Laboratory staff set the water flow of an instrument by a needle valve, and need a scale under its knob to find a setting again. The valve's top is a flat 46 mm square, with an M10x0.75 neck at its centre that stands 7 mm high. A nut 5 mm thick and 16 mm across its flats goes on the neck and has to find its full thread. The knob is 20 mm wide, sits 7.5 mm above the valve and turns through 270°. It never touches the scale, which carries no load beyond the nut's clamping. Drops of water fall on it and it gets wiped, at 15 to 30 °C. Production is 40 a year.

A neck of 7 mm less a nut of 5 mm leaves 2 mm, and that is the thickness of the plate. It covers the valve's 46 mm square top, and the nut clamps it through a 10.5 mm hole.

The scale must show round the knob. Eight lines run from 12 to 20 mm from the centre, so they begin 2 mm outside the knob's rim, and a ring joins their outer ends. They stand 45° apart: the knob's 270° make six equal steps between seven lines, and the eighth falls in the quarter that it doesn't reach.

Lines and ring are 0.2 mm wide and engraved 0.3 mm deep, because print would wear off with wiping. At forty a year a laser cuts the outline from 5052 sheet without tooling. Corners of 1 mm radius and tumbled edges are kind to fingers, and anodising resists the water.

CAD program (FreeCAD, mm):

```python
"""Dial plate."""

import FreeCAD as App
import Part
from FreeCAD import Vector

DIAL_W = 46
DIAL_RING, DIAL_TICK, DIAL_TICKS = 20, 8, 8
THICKNESS = 2
ENGRAVING = 0.3

# Plate with rounded corners and a centre hole
plate = Part.makeBox(DIAL_W, DIAL_W, THICKNESS, Vector(-DIAL_W / 2, -DIAL_W / 2, 0))
corners = [e for e in plate.Edges if e.BoundBox.ZLength > THICKNESS / 2]
plate = plate.makeFillet(1, corners)
plate = plate.cut(Part.makeCylinder(10.5 / 2, THICKNESS))

# Engraved ring and ticks
z = THICKNESS - ENGRAVING
ring = Part.makeCylinder(DIAL_RING + 0.1, ENGRAVING, Vector(0, 0, z))
ring = ring.cut(Part.makeCylinder(DIAL_RING - 0.1, ENGRAVING, Vector(0, 0, z)))
tick = Part.makeBox(DIAL_TICK, 0.2, ENGRAVING, Vector(DIAL_RING - DIAL_TICK, -0.1, z))
ticks = [
    tick.rotated(Vector(0, 0, 0), Vector(0, 0, 1), i * 360 / DIAL_TICKS)
    for i in range(DIAL_TICKS)
]
engraving = ring.multiFuse(ticks).removeSplitter()

result = plate.cut(engraving).removeSplitter()
Part.show(result)
```
